The closed end of a small air cylinder needs a stopper that holds 45 kPa of pressure and 35 kPa of suction without leaking. It sits in a 19 H8 seat between the shoulder of the 18 mm bore and a rim rolled over from outside, 2.6 mm apart, and seals with an O-ring of 17 mm inside diameter and 1 mm cord. Assembly is by hand, 3,000 a year.

Pressure pushes the stopper out with 0.045 × 283 = 13 N, and suction pulls it in with about 10 N. A plain disc is strong enough, so the care goes into the seal. I turn it from 6061-T6 bar.

It is 18.96 mm across, an easy push fit in the seat, and 2.6 mm thick to fill the space between shoulder and rim. The O-ring's groove has a root of 17.4 mm, which leaves 0.8 mm for the 1 mm cord: about a fifth of squeeze. At 1.3 mm wide it gives the cord room to spread.

The groove is in the middle and both edges have the same 0.15 mm chamfer, so the plug can't be put in the wrong way round. The chamfers are kept that small because the shoulder it bears on is only 0.5 mm wide.

The part in FreeCAD (millimetres):

```python
"""Rear plug. The same either way round."""

import FreeCAD as App
import Part
from FreeCAD import Vector

FINE_BREAK = 0.15
PLUG_D = 18.96
PLUG_L = 2.6
PLUG_GROOVE_D = 17.4
PLUG_GROOVE_W = 1.3


def round_edges(part, d):
    return [e for e in part.Edges if isinstance(e.Curve, Part.Circle) and abs(2 * e.Curve.Radius - d) < 1e-4]


def make_ring(inside, outside, height):
    ring = Part.makeCylinder(outside / 2, height)
    return ring.cut(Part.makeCylinder(inside / 2, height))


plug = Part.makeCylinder(PLUG_D / 2, PLUG_L, Vector(0, 0, -PLUG_L))
plug = plug.makeChamfer(FINE_BREAK, round_edges(plug, PLUG_D))
groove = make_ring(PLUG_GROOVE_D, PLUG_D + 1, PLUG_GROOVE_W)
plug = plug.cut(groove.translated(Vector(0, 0, -(PLUG_L + PLUG_GROOVE_W) / 2)))

result = plug
Part.show(result)
```
